The lid of a vacuum robot's dust bin opens with one finger once the bin is out, and turns 185°. Positions in mm from its hinge axis: back, up, and x from the middle.

The bin has knuckles at x = ±80 to ±86 for 2 mm pins, which turn in them and have a 2.15 mm knurl at their inner ends. Its outline is 197 wide and starts 3.5 back. The rear is an arc of 156 radius centred 66.6 ahead of the axis, with a 69 wide notch whose floor is 71.9 back. Two lugs at x = ±19 to ±26 end 76.5 back, undersides at -6.5. Between them the hook of the bin's latch stands up into the deck, at x = ±6.5 and 72.2 to 75.6 back. A filter frame clips on at both sides, 33.4 back, hooking at +6.4; its top is at -1.7 and carries a seal squeezed to 1.4. The filters' top is at -0.5. Air leaves forward into a duct 78 wide, up to +5.7. The deck is at +8.9. Suction reaches 4,000 Pa. 50,000 a year.

Suction presses on the lid's 1.8 mm top, whose front edge has no wall below it along the air outlet, so its sag there has to be tested. ABS is springy enough for a moulded catch.

The rim wall is 2.3 mm thick and starts at -0.3, which leaves the seal its 1.4 mm. The top is at +8.5, just under the deck. A 78 mm opening in the front wall passes the air. Eight ribs reach down to the filters and hold them, and a ledge on each side takes the frame's clips.

In the notch a lip hangs on two leaves, 1.3 mm thick and about 5 mm long. Lifting it swings two barbs off the lugs, which they overlap by 0.8 mm. Their backs slope 25° so that they slide free instead of locking as the finger pulls.

The pins' knurls press into 2.06 mm holes in the lid's own knuckles, cored by two outside slides.

The model, in FreeCAD:

```python
"""Bin lid. Hinged along the front; one finger lifts the catch in the notch at the rear.

The origin is on the floor at the robot's middle, +y forward and z up; the hinge axis lies at y = -66.6, z = 66.6.
"""

import math
import FreeCAD as App
import Part
from FreeCAD import Vector

DRAFT = 0.6  # degrees, on moulded walls
LEAN = math.tan(math.radians(DRAFT))
thin = 1.8
belly_z = 10
seam_z = 60
duct_w = 86
duct_sill_z = 63.5
bin_half, bin_front, bin_r, bin_rim_z, bin_top, bin_wall = 97.9, -70.6, 155.5, 62, 75.1, 2.3
bin_notch_half, bin_notch_y = 35, -138
seal_gap = 1.4
frame_t = 1.5
frame_z = bin_rim_z + seal_gap
lid_z = frame_z + frame_t + seal_gap
hinge_x = 80
hinge_y = -66.6
hinge_z = lid_z + 0.3
knuckle_r = 2.7
lid_hole_d = 2.06
lid_catch_x, lid_catch_y, lid_barb_w, lid_barb, lid_lip_y = (19.4, 31), -143.4, 5, 1.1, -150
lid_lug_gap, lid_barb_slope = 0.3, 25  # the barbs' backs slope, so that they slide off the lugs as the lip is lifted
frame_clip_y = -100
frame_clip_w = 12
frame_clip_z = 73
filter_z = 53.6
mesh_t, sponge_t, hepa_t = 0.5, 3, 9


def outline(points, z):
    """A closed polygon of (x, y) at height z."""
    return Part.makePolygon([Vector(x, y, z) for x, y in [*points, points[0]]])


def block(x0, x1, y0, y1, z0, z1):
    return Part.makeBox(x1 - x0, y1 - y0, z1 - z0, Vector(x0, y0, z0))


def rib(p, q, root, tip, t=1.4):
    """A drafted rib from p to q, t thick at its tip."""
    p, q = Vector(*p), Vector(*q)
    along = (q - p).normalize()
    side = Vector(-along.y, along.x, 0)
    sections = []
    for z, grow in ((tip, 0), (root, LEAN * abs(root - tip))):
        a, b, s = p - along * grow, q + along * grow, side * (t / 2 + grow)
        sections.append(outline([(v.x, v.y) for v in (a + s, b + s, b - s, a - s)], z))
    return Part.makeLoft(sections, True, True)


def across(profile, x0, x1):
    """A profile of (y, z) extruded along x."""
    wire = Part.makePolygon([Vector(x0, y, z) for y, z in [*profile, profile[0]]])
    return Part.Face(wire).extrude(Vector(x1 - x0, 0, 0))


def pair(*shapes):
    """Features of the right side, and their mirror images."""
    return [copy for shape in shapes for copy in (shape, shape.mirror(Vector(0, 0, 0), Vector(1, 0, 0)))]


duct_mouth_h = 8.8


def bin_prism(t, z0, z1):
    """The bin's outline at its floor, less t, extruded from z0 to z1; it narrows on the way by the draft."""
    half, r, front, notch = bin_half - t, bin_r - t, bin_front - t, bin_notch_half + t
    notch_y, rim_y = bin_notch_y + t, -math.sqrt(r * r - notch * notch)
    depth = notch_y - rim_y
    rear = -r - 5  # beyond the rim
    walls, notches = [], []
    for z, d in ((z0, 0), (z1, LEAN * (z1 - z0))):
        walls.append(outline([(half - d, rear), (half - d, front - d), (d - half, front - d), (d - half, rear)], z))
        # the notch's sides slant by 3 from the rim to its bottom
        inner, outer = [notch + (3 * (rim_y - y) + d * math.hypot(3, depth)) / depth for y in (notch_y + d, rear)]
        notches.append(outline([(outer, rear), (inner, notch_y + d), (-inner, notch_y + d), (-outer, rear)], z))
    rim = Part.makeCone(r, r - LEAN * (z1 - z0), z1 - z0, Vector(0, 0, z0))
    return rim.common(Part.makeLoft(walls, True, True)).cut(Part.makeLoft(notches, True, True))


flare, bin_rim_foot = LEAN * (bin_rim_z - belly_z), seam_z + 0.05
bin_side = bin_half + flare


def hinge_rod(d, x0, x1):
    """A cylinder on the hinge axis."""
    return Part.makeCylinder(d / 2, x1 - x0, Vector(x0, hinge_y, hinge_z), Vector(1, 0, 0))


def lid_outlet():
    return block(4 - duct_w / 2, duct_w / 2 - 4, -75, -65, lid_z - 1, duct_sill_z + duct_mouth_h)


def lid_catch():
    """A lip on two thin leaves, with a barbed leg under each end. Lifting the lip swings the barbs out from under the body's lugs."""
    (x0, x1), y, hook_z = lid_catch_x, lid_catch_y, bin_rim_foot - 0.05
    leg = rib((x0 + 0.2, y - 0.85), (x1 - 0.2, y - 0.85), bin_top - 0.5, hook_z - 3, 1.5)
    back = [(y + d, hook_z - (d - lid_lug_gap) * math.tan(math.radians(lid_barb_slope))) for d in (-0.5, lid_barb)]
    barb = across([*back, (y + lid_barb, hook_z - 0.8), (y - 0.1, hook_z - 3), (y - 0.5, hook_z - 3)], x0 + 0.2, x0 + lid_barb_w)
    leaf = block(x0 + lid_barb_w + 0.6, x1, y - 0.5, bin_notch_y + 0.5, bin_top - 1.3, bin_top)
    gusset = across([(y - 1, bin_top - 1), (y - 1, bin_top - 9), (lid_lip_y + 1, bin_top - 2.4), (lid_lip_y + 1, bin_top - 1)], x1 - 3.4, x1 - 2)
    lip = block(-x1, x1, lid_lip_y, y, bin_top - thin, bin_top)
    corners = [e for e in lip.Edges if e.BoundBox.ZLength > 1 and abs(e.CenterOfMass.y - lid_lip_y) < 0.01]
    return lip.makeFillet(2, corners).multiFuse(pair(leg, barb, leaf, gusset)).removeSplitter()


def lid_knuckle():
    """Right side."""
    x = hinge_x - 4.1
    web = across([(bin_front - 0.5, hinge_z), (hinge_y + knuckle_r - 0.1, hinge_z), (hinge_y + 1.7, hinge_z + 1.9), (bin_front - 0.5, hinge_z + 6)], 60, 90)
    return hinge_rod(2 * knuckle_r, 60, 90).fuse(web).common(rib((x, -75), (x, -60), 63, bin_top, 7.5))


holders = [((x, -121.5), (x, -114)) for x in (-60, -20, 20, 60)] + [((x, -83), (x, -76)) for x in (-65, -44, 44, 65)]
ledge = rib((bin_side, frame_clip_y - frame_clip_w / 2), (bin_side, frame_clip_y + frame_clip_w / 2), lid_z, frame_clip_z, 2.7)  # for the filter frame's clip
lid = bin_prism(-flare, lid_z, bin_top)
lid = lid.multiFuse([lid_catch(), *pair(lid_knuckle(), ledge)]).removeSplitter()
for feature in [bin_prism(bin_wall - flare, lid_z, bin_top - thin), lid_outlet(), *pair(hinge_rod(lid_hole_d, hinge_x - 9, hinge_x))]:
    lid = lid.cut(feature)
lid = lid.multiFuse([rib(p, q, bin_top - 1, filter_z + mesh_t + sponge_t + hepa_t) for p, q in holders])  # hold the filters down

result = lid.removeSplitter()
Part.show(result)
```
